This is the body side between the left wheels of an outdoor robot. It hides the gap beside the battery tub and keeps spray out. Sixty a year.

Measure from the lid's seam: Y runs rearward along it from over the front axle, heights are below it, widths are from the centre plane. The tub's flat flange is 13 below, and its side wall stands at 214, leaning in by 2.6° toward the bottom. The flange is flat out to 304 at Y 200, 337 at Y 450 and 310 at Y 700; from there its edge rounds upward. Two 10 mm ribs at Y 360 and 540 tie your part to the tub; they are cut to its inside.

The tyres stand from 255 to 395 out. The front one, steered, sweeps a radius of 245 round Y -15, 287 below; the rear one 210 round Y 904, 335 below. Both rise by up to 33. Stay inside the tyres' outer faces.

People lean a knee on it with 200 N. It sees sun, washing and -20 to 40 °C.

A large, thin, weatherproof skin at 60 a year suits vacuum forming: one one-sided tool, and ASA, 3 mm thick once formed, which stands the sun unpainted. I form it in a hollow tool, so that the visible outside takes the tool's surface. Behind the lip on the top edge, the tool flares at 45° to its mouth, and this strip is cut off. Forming stretches the sheet, from about 0.19 m² at the tool's mouth to 0.35 m² of skin and offcut. So the sheet must be 6 mm thick to leave just over 3 on average, and less in the deep corners, above all at the lip's two ends; 3 mm sheet would leave only 1.6.

The face swells with a radius of 1,200 mm both ways, to 372 mm from the centre plane, which stiffens it against a knee. A sloping shoulder leads in to the top edge, and a sill turns under at about 300 below the seam. Seen from the side, the ends slant away from the tyres. They have 5° of draft, and shoulder and sill open the same way, so the part leaves the tool straight.

It is trimmed 225 mm from the centre plane and 13.2 below the seam. That leaves 0.2 for the adhesive under the tub's flange at the two slanted ends. Without a lip, the long top edge misses the flat of the flange by 6 to 16 mm and has nothing to bond to. So this edge turns in under the flange as a lip 30 mm wide, of which 8 to 19 lie under the flat. The lip has 2.5° of draft, which the adhesive fills: it is 0.2 thick at the lip's edge and up to 1 at the edge of the flat. I ask the ribs' designer for a notch in the top of each rib, from 316 mm out and up to 5 deep, to clear the lip. The ribs carry the middle, and bonding leaves the skin without screw holes.

The part in CadQuery (millimetres):

```python
"""Left flank."""

import math
import cadquery as cq

SKIN = 3
TUB_FLANGE = -13
KEEL_ROOT = 11
TUB_SIDE = 214
FLANK_X, FLANK_Y, FLANK_R, FLANK_BELT = 372, 450, 1200, -80  # widest point, its radius in plan and section, and its height under the seam
SHOULDER, SILL = -34, -300  # the flanks are bonded on, since their shoulders would lock in the tub's tool
FLANK_OUTLINE = [(112, 20), (318, -232), (316, -350), (664, -350), (672, -216), (790, 20)]
FLANK_BOND = 0.2
FLANK_LIP, LIP_DRAFT = 30, 2.5  # the top edge turns in so far under the tub's flange; the adhesive fills the draft


def tan(degrees):
    return math.tan(math.radians(degrees))


def outline(workplane, corners, inset=0.0):
    """A closed wire through counter-clockwise corners (u, v) or (u, v, radius), the first one sharp, with every side moved in by inset."""
    pts = [cq.Vector(*c[:2]) for c in corners]
    ends = []
    for before, here, after, corner in zip(pts[-1:] + pts, pts, pts[1:] + pts[:1], corners):
        a, b = (here - before).normalized(), (after - here).normalized()
        here = here + cq.Vector(-a.y - b.y, a.x + b.x) * (inset / (1 + a.dot(b)))
        if len(corner) > 2:
            radius = corner[2] - inset * math.copysign(1, a.cross(b).z)
            half = a.getAngle(b) / 2
            reach = radius * math.tan(half)
            middle = here + (b - a).normalized() * (radius * (1 / math.cos(half) - 1))
            ends.append((here - a * reach, middle, here + b * reach))
        else:
            ends.append((here,))
    wire = workplane.moveTo(ends[0][0].x, ends[0][0].y)
    for start, *arc in ends[1:]:
        wire = wire.lineTo(start.x, start.y)
        if arc:
            wire = wire.threePointArc(*arc)
    return wire.close()


def flank_bulge(wall):
    """The swell of the left flank, swept about an upright line."""
    radius = FLANK_R - wall

    def at(z):
        return (math.sqrt(radius**2 - (z - FLANK_BELT) ** 2), z)

    swell = (
        cq.Workplane("XY")
        .moveTo(*at(-400))
        .threePointArc(at(FLANK_BELT), at(60))
        .lineTo(900, 60)
        .lineTo(900, -400)
        .close()
    )
    top, edge = TUB_FLANGE - FLANK_BOND, FLANK_R - 22 - FLANK_LIP + SKIN
    lip = [(FLANK_R - 22, top - FLANK_LIP * tan(LIP_DRAFT), 7), (edge, top - SKIN * tan(LIP_DRAFT)), (edge, SHOULDER + 62)]  # open behind its edge
    steps = [
        (800, SILL - 24),
        (FLANK_R - 42, SILL, 12),
        (FLANK_R - 32, SILL + 44, 30),
        (FLANK_R + 25, SILL + 84),
        (FLANK_R + 25, SHOULDER - 22),
        *lip,
        (800, SHOULDER + 62),
    ]
    stepped = outline(cq.Workplane("XY"), steps, wall)
    belly = cq.Face.makeFromWires(swell.val()).intersect(cq.Face.makeFromWires(stepped.val())).Faces()[0]
    belly = belly.fillet2D(7 - wall, [v for v in belly.Vertices() if abs(math.hypot(v.X, v.Y - FLANK_BELT) - radius) < 0.01])
    upright = belly.rotate(cq.Vector(0, 0, 0), cq.Vector(1, 0, 0), 90)
    bulge = cq.Solid.revolve(upright, 50, cq.Vector(0, 0, 0), cq.Vector(0, 0, 1))
    return cq.Workplane(obj=bulge).rotate((0, 0, 0), (0, 0, 1), -25).translate((FLANK_X - FLANK_R, FLANK_Y, 0))


def flank_body(wall):
    corners = [(*c, 50) if c[1] < 0 else c for c in FLANK_OUTLINE]
    prism = outline(cq.Workplane("YZ", origin=(180, 0, 0)), corners, wall - 160 * tan(5)).extrude(220, taper=5)
    return flank_bulge(wall).intersect(prism)


def make_left_flank():
    room = cq.Workplane("XY", origin=(TUB_SIDE + KEEL_ROOT, 0, TUB_FLANGE - FLANK_BOND - 400)).box(200, 900, 400, centered=False)
    return flank_body(0).cut(flank_body(SKIN)).intersect(room)


result = make_left_flank()
```
